This is the lower eye of a swing arm that grips an upright hinge sleeve from above and below. The sleeve's lower end is the datum. Leave 5 mm of running gap beneath it. A bush of 59.95, on the hinge's pin, must slide through your part, and a 60 mm washer closes it from below at 77. The arm comes in from one side as a box tube 50 wide and 60 high, its top 9 below the datum, and is joined for good. The column's surface stands 80 from the hinge's axis. Side load is 14 kN. The eye must line up with another one 315 higher, although the arm warps when it is welded. 120 a year.

An arm that warps in welding can't keep a finished bore in line, so this boss goes in as a ring turned with a 56 bore, and the 60 bore drawn here, with its chamfers, is finished after the last weld, in line with the upper eye. Until then the wall is 12, and the 2 mm to spare all round takes up the warping.

It is S355 tube, which welds well to the arm. The outside is 80: a 12 mm wall, 10 once bored, gives the weld something to bite on and leaves 40 to the column. It is 70 long, from 5 to 75 below the sleeve. That covers the 60 mm tube with 4 to spare above and 6 below, enough for fillet welds all round, and ends 2 short of the washer, so that the washer presses on the bush and not on the arm.

Over 70 x 60, the 14 kN presses the bore with 3.3 MPa. Both ends have 1 mm chamfers, inside to lead the bush in.

The part in CadQuery (millimetres):

```python
"""Heel boss, as finished after welding. It stands on z = 0, which is 75 below the sleeve's lower end, with z up."""

import cadquery as cq

SEAL = 60
BOSS = 80
LOW_L = 70
EDGE = 1

result = (
    cq.Workplane("XY")
    .circle(BOSS / 2)
    .circle(SEAL / 2)
    .extrude(LOW_L)
    .faces("<Z or >Z")
    .edges()
    .chamfer(EDGE)
)
```
